- Carries the driving pulley of a belt slider. Datum: the belt's centre plane; plus is towards the motor.
- Pulley: 6.35 mm bore, from -7.5 to +7.5 mm, with a set screw at 0.
- Coupler: 6.35 mm bore from +8.25 mm, set screw at +14. The motor shaft's tip is at +17.05 mm.
- Ball bearing: 6.35 mm bore, from -20.15 to -15.39 mm. Thin washers sit on both sides of it.
- Retaining collar: 6.35 mm bore, from -28.8 to -21.7 mm, set screw at -25.3.
- All three set screws are tightened from above, in the same position.
- At assembly the shaft is drawn back through the bearing, then pushed home through the pulley.
- Belt pull is 50 N at 0, shared by the bearing and the motor's bush at +32 mm. Torque is 0.6 N m; a stall triples both.
- Needed: 500 a year.

Every neighbour has the same bore, so a plain straight shaft serves: 303 stainless steel, 6.33 mm in diameter, turned against a centre. The 0.02 mm of clearance lets it slide through bearing, pulley and coupler.

It is 44.45 mm long. One end stops 0.5 mm short of the motor shaft; the other ends 0.9 mm inside the collar's outer face.

A single flat, 2.7 mm from the axis, is milled along the whole length. It puts all three set screws in line and leaves no step to catch as the shaft is pushed home. The ends have 0.3 mm chamfers to lead it in.

The bearing takes 32 N, so bending at the pulley is 32 x 17.8 = 570 N mm. Counting only a 5.87 mm round core, that is 29 MPa. The torque adds 600 / 39.7 = 15 MPa of shear. Together they come to √(29² + 3 x 15²) = 39 MPa, and about 117 MPa in a stall, which this steel carries.

The model, in CadQuery:

```python
"""Drive shaft. z = 0 is its motor end, 16.55 mm from the belt's centre plane; z runs away from the motor, and x points up to the set screws."""

import cadquery as cq

SHAFT_D = 6.33
SHAFT_FLAT = 2.7
DRIVE_SHAFT_L = 44.45
EDGE = 0.3  # chamfer on turned pieces
d = SHAFT_D
length = DRIVE_SHAFT_L
flat = SHAFT_FLAT
flat_length = DRIVE_SHAFT_L

result = (
    cq.Workplane("XY")
    .circle(d / 2)
    .extrude(length)
    .faces("<Z or >Z")
    .edges()
    .chamfer(EDGE)
    .cut(
        cq.Workplane("XY", origin=(flat, 0, length - flat_length))
        .box(d, d, flat_length, centered=(False, True, False))
    )
)
```
